Wanted: the rear wall of a toy truck's cab, 20,000 a year. A motor and fan stand inside. The wall closes the fan's room, lets its air out above the deck and holds the motor's socket. Heights are from the table, in mm.
- The wall's front face lies 23.5 behind the fan's axis; the fan is 42 across.
- Side walls stand 69 apart. Below 52.5 they run on past this wall; above, they end at its front face.
- There each has a tab, 8 high and up to 2.15 thick, centred at height 64 and 35.5 from the middle, slit for a 2 mm screw with a 5 mm head.
- A shelf's top is at 27, the roof's underside at 75.5. A shelf in front and the deck behind both have their tops at 54.5.
- Exhaust: 1.8 l/s, at no more than 5 m/s. No child's finger may enter.
- Socket: 8.4 × 5.6, flange 10.4 × 7.6 in front, for panels up to 2.2 thick.

The side walls set the outline. Above 52.5 the plate is 78 mm wide and covers their ends, where screws from behind hold it. Below, an apron 68.8 mm wide drops between them onto the shelf. Its lower corners are cut off by 0.6 mm to help it in. The fan's rim passes 2.5 mm in front.

I cut it by laser from 2 mm plywood. At up to 2.15 mm it also suits the snap-in socket.

The air leaves through three slots, 38 × 4 mm with round ends. Together they open 446 mm², so 1.8 l/s leaves at 4 m/s. At 4 mm high they keep fingers out.

The socket's hole, 8.6 × 5.8 mm, sits beside the slots, 26.5 mm off the middle at height 59.5. Its flange then clears both the shelf's top and the side wall.

The part in CadQuery (millimetres):

```python
"""Cab back. Flat: y up from the middle of its slots. Its apron goes down between the walls, and is the rear wall of the fan's room."""

import cadquery as cq

T = 2
CORNER_R = 2.5
TAB = 8
TAB_LEAD = 0.6             # the apron's lower corners are cut off, to help it in between the side walls
SLOT_PLAY, END_PLAY = 0.2, 0.3
WHEEL_R = 15.5
AXLE_Z = WHEEL_R
WIDTH, INNER = 78, 69
WALL_X = (INNER + T) / 2
FLOOR_Z = AXLE_Z - 6.5     # upper face
DECK_Z = FLOOR_Z + 43.5    # lower face
ROOF_Z = FLOOR_Z + 66.5    # lower face
BACK_TAB_Z = (DECK_Z + ROOF_Z) / 2
SHELF_Z = FLOOR_Z + 16     # lower face of the fan shelf, whose tabs lie level in the side walls
VENT_L, VENT_W, VENT_PITCH = 38, 4, 6
LEAD_X, LEAD_Z = 26.5, DECK_Z + 7
SOCKET_W = 8.4
SOCKET_H = 5.6
APRON_H = BACK_TAB_Z - SHELF_Z - T


def both(x, y):
    return [(-x, y), (x, y)]


plate = (
    cq.Workplane("XY")
    .rect(WIDTH, ROOF_Z - DECK_Z)
    .extrude(T)
    .edges("|Z and >Y")
    .fillet(CORNER_R)
)

apron = (
    cq.Workplane("XY")
    .center(0, -APRON_H / 2)
    .rect(INNER - SLOT_PLAY, APRON_H)
    .extrude(T)
    .edges("|Z and <Y")
    .chamfer(TAB_LEAD)
)

result = (
    plate.union(apron)
    .faces(">Z")
    .workplane(origin=(0, 0, 0))
    # slots for tabs
    .pushPoints(both(WALL_X, 0))
    .rect(T + SLOT_PLAY, TAB + END_PLAY)
    .cutThruAll()
    # exhaust
    .pushPoints([(0, T / 2 + i * VENT_PITCH) for i in (-1, 0, 1)])
    .slot2D(VENT_L, VENT_W)
    .cutThruAll()
    # for the socket
    .pushPoints([(LEAD_X, LEAD_Z - BACK_TAB_Z)])
    .rect(SOCKET_W + SLOT_PLAY, SOCKET_H + SLOT_PLAY)
    .cutThruAll()
)
```
